Two gears turn freely on one fixed pin in a servo, and this is the pin. Heights are from the top of the plastic boss that holds it.

The boss has a blind socket, 3.97 mm across and 2.1 deep. The lower gear, which needs a face to rest on, starts at 0.2. The upper gear ends at 9.2. Both have 2.0 mm bores, and the lower gear's is chamfered 0.15 mm at its underside. Above them a brass bush with a 1.5 mm bore, from 9.3 to 11.4, steadies the free end, and it has to slip off when the cover is lifted.

At stall the upper gear pushes sideways with 369 N at 5.2 and 134 N at 8.3, both the same way. Any play here shows up as slack at the output. The gears run greased, at up to 4,150 rpm. Annual quantity: 200,000.

Bending decides this pin. The foot sits in only 2.1 mm of plastic, too little to clamp it: the 760 N mm of a clamped end would press there with over 250 MPa. So the pin counts as hinged halfway down the socket and propped just inside the bush. The foot then carries about 166 N, or 20 MPa on the plastic, and the moment peaks at about 1,040 N mm, 5.2 above the boss. The gears' bores allow a 1.98 mm shank, with a section modulus of 0.76 mm³, so the stress is about 1,360 MPa. That calls for bearing steel, turned, hardened to 58 HRC and ground.

The bush needs a thinner tip, 1.48 mm. Carried down the whole length, that diameter would see 2.4 times the stress, so the pin steps up just below the bush. A 1 mm radius eases the step.

The foot is 4 mm across and knurled, to grip the plastic. It stands 0.1 mm above the boss, and its top face carries the lower gear. A 0.1 mm radius joins it to the shank. The gear's bore is chamfered only 0.15 mm, so with a 0.2 mm radius its edge would meet the radius first and could ride 0.05 mm above the face. The bending moment there is only about a fifth of the peak, so the pin can bear the sharper corner. Tip and shank both have 0.02 mm of play, enough for grease. Overall length is 13.2 mm.

The model, in CadQuery:

```python
"""Centre pin. Takes 500 N from the upper gear at stall (1360 MPa; 450 at the working load, a third of that): a tip for the bush, a shank for the gears, a wide foot for the boss.
Origin: its top, 11.1 above the boss. The heights below are from the servo's underside, where the boss's top is at 27."""

import math
import cadquery as cq

pin_bore = 1.5                              # of the bush
centre_bore = 2                             # of both gears, reamed
pin_play = 0.02
pin_d = pin_bore - pin_play
shank_d = centre_bore - pin_play
end_float = 0.1                             # under, between and over the two gears
wheel_1_z = 27.2
train_top = 36.2
pin_top = 38.1
centre_pin_l = 13.2
pin_chamfer = 0.15
foot_d = 4
foot_top = wheel_1_z - end_float
foot_r, neck_r, neck_top = 0.1, 1, train_top + end_float  # radii at the two ends of its shank; the foot's clears the lower gear's 0.15 chamfer


def neck_length():
    """Of the centre pin's radius from tip to shank."""
    return math.sqrt(neck_r ** 2 - (neck_r - (shank_d - pin_d) / 2) ** 2)


tip, shank, foot, c = pin_d / 2, shank_d / 2, foot_d / 2, pin_chamfer
neck_z, foot_z = neck_top - pin_top, foot_top - pin_top
pin = (
    cq.Workplane("XZ")
    .moveTo(0, 0)
    .lineTo(tip - c, 0)
    .lineTo(tip, -c)
    .lineTo(tip, neck_z)
    .tangentArcPoint((shank, neck_z - neck_length()), relative=False)
    .lineTo(shank, foot_z + foot_r)
    .tangentArcPoint((shank + foot_r, foot_z), relative=False)
    .lineTo(foot, foot_z)
    .lineTo(foot, c - centre_pin_l)
    .lineTo(foot - c, -centre_pin_l)
    .lineTo(0, -centre_pin_l)
    .close()
    .revolve(360, (0, 0, 0), (0, 1, 0))
)

result = pin
```
